A parts washer's tub needs a cover that keeps splash in and falls shut on it in a fire. The tub's rim measures 774 x 524 mm outside, with 87 mm corners; the hinge axis lies 2.7 mm behind the rim and 3.7 mm above it, and the hinge's leaf, 600 mm long and 12 mm wide, lies on top of the cover's rear border. The cover swings up 75 degrees, pushed by a stay through a cross-member 660 x 84 mm under its middle; with 0.8 kg of such fittings it must lift at its front edge with one hand and less than 40 N, and 20,000 are needed a year within 900 x 600 mm.

Lifting the front edge takes about half the weight. In 1 mm DC01 steel the lid weighs about 3.4 kg, and with its fittings 4.2 kg, so the hand feels 21 N (4.2 x 9.81 / 2).

It is drawn as a shallow pan. The middle stands 2.5 mm above a 17 mm border, and this step stiffens the large flat sheet against oil-canning. The border rests on the rim and carries the hinge leaf. The raised middle is flat underneath, with room for the whole cross-member.

The skirt clears the rim by 2 mm and reaches 18.5 mm below its top, so splash that gets past the rim is turned down instead of spraying out.

There is no skirt along the hinge. At the sides it starts to run out 165 mm behind the middle and has almost gone at the rear edge. At full depth its rear ends would swing into the rim's corners as the lid opens.

The lid is trimmed after the draw and powder coated once its fittings are spot welded on.

The model, in FreeCAD:

```python
"""Lid. Mouth up, with the hinge side toward -y; z = 0 is the top of its raised middle, 3.5 mm above the tub's rim.

HINGE is the axis's place in the standing washer: z from the floor, y toward the rear.
"""

import math

import FreeCAD as App
import Part
from FreeCAD import Vector

SHEET = 1
LID_T = SHEET
LEG_H = 614
CORE = (600, 350)
TUB_H = 264
RIM_R = 87
RIM_Z = LEG_H + TUB_H
LID_R, LID_H, LID_STEP, LID_BORDER = 90, 22, 2.5, 17
SKIRT_CUT_Y, SKIRT_END = 165, 5  # the skirt runs out toward the hinge, so that its ends swing clear of the rim
KNUCKLE_BORE = 3.3
KNUCKLE_R = KNUCKLE_BORE / 2 + SHEET
LEAF_ROOT = KNUCKLE_R + 1
HINGE = Vector(0, CORE[1] / 2 + RIM_R + KNUCKLE_R, RIM_Z + LID_T + KNUCKLE_R)


def strip(points, t):
    """Section of bent sheet. One face follows the points (u, v, inside radius); the metal lies on its left."""
    at = [Vector(p[0], 0, p[1]) for p in points]
    run = [(b - a).normalize() for a, b in zip(at, at[1:])]
    left = [Vector(0, -1, 0).cross(d) for d in run]
    far = [p + (m + n) * (t / (1 + m.dot(n))) for p, m, n in zip(at, left[:1] + left, left + left[-1:])]
    sides = []
    for line in (at, far):
        side = []
        start = line[0]
        for n in range(1, len(line) - 1):
            a, b = run[n - 1], run[n]
            inner = far if left[n - 1].dot(b) > 0 else at
            r = points[n][2] if line is inner else points[n][2] + t
            half = a.getAngle(b) / 2
            first = line[n] - a * (r * math.tan(half))
            middle = line[n] + (b - a).normalize() * (r / math.cos(half) - r)
            last = line[n] + b * (r * math.tan(half))
            side.append(Part.LineSegment(start, first).toShape())
            side.append(Part.Arc(first, middle, last).toShape())
            start = last
        side.append(Part.LineSegment(start, line[-1]).toShape())
        sides.append(side)
    tip = Part.LineSegment(at[-1], far[-1]).toShape()
    root = Part.LineSegment(far[0], at[0]).toShape()
    return Part.Face(Part.Wire(sides[0] + [tip] + sides[1][::-1] + [root]))


def drawn(core, section, t):
    """A pressing, mouth up: the section runs along the sides of the core rectangle and turns about its corners."""
    x, y = core[0] / 2, core[1] / 2
    up = Vector(0, 0, 1)
    end = section.translated(Vector(x, y, 0))
    side = end.rotated(Vector(x, y, 0), up, 90)
    half = [
        end.extrude(Vector(0, -core[1], 0)),
        end.revolve(Vector(x, y, 0), up, 90),
        side.extrude(Vector(-core[0], 0, 0)),
        side.translated(Vector(-core[0], 0, 0)).revolve(Vector(-x, y, 0), up, 90),
    ]
    other = [s.rotated(Vector(0, 0, 0), up, 180) for s in half]
    floor = Part.makeBox(core[0], core[1], t, Vector(-x, -y, 0))
    return floor.multiFuse(half + other).removeSplitter()


LID_LINE = [(0, 0), (LID_R - LID_BORDER - 4, 0, 2), (LID_R - LID_BORDER, LID_STEP, 2), (LID_R, LID_STEP, 2), (LID_R, LID_H)]

edge = HINGE.y - LEAF_ROOT
lid = drawn(CORE, strip(LID_LINE, LID_T), LID_T)
outline = [(-SKIRT_CUT_Y, LID_H), (-CORE[1], LID_H + 1), (-CORE[1], 0), (-edge, 0), (-edge, SKIRT_END)]
profile = Part.makePolygon([Vector(-CORE[0], y, z) for y, z in outline + outline[:1]])
lid = lid.cut(Part.Face(profile).extrude(Vector(2 * CORE[0], 0, 0))).removeSplitter()

result = lid
Part.show(result)
```
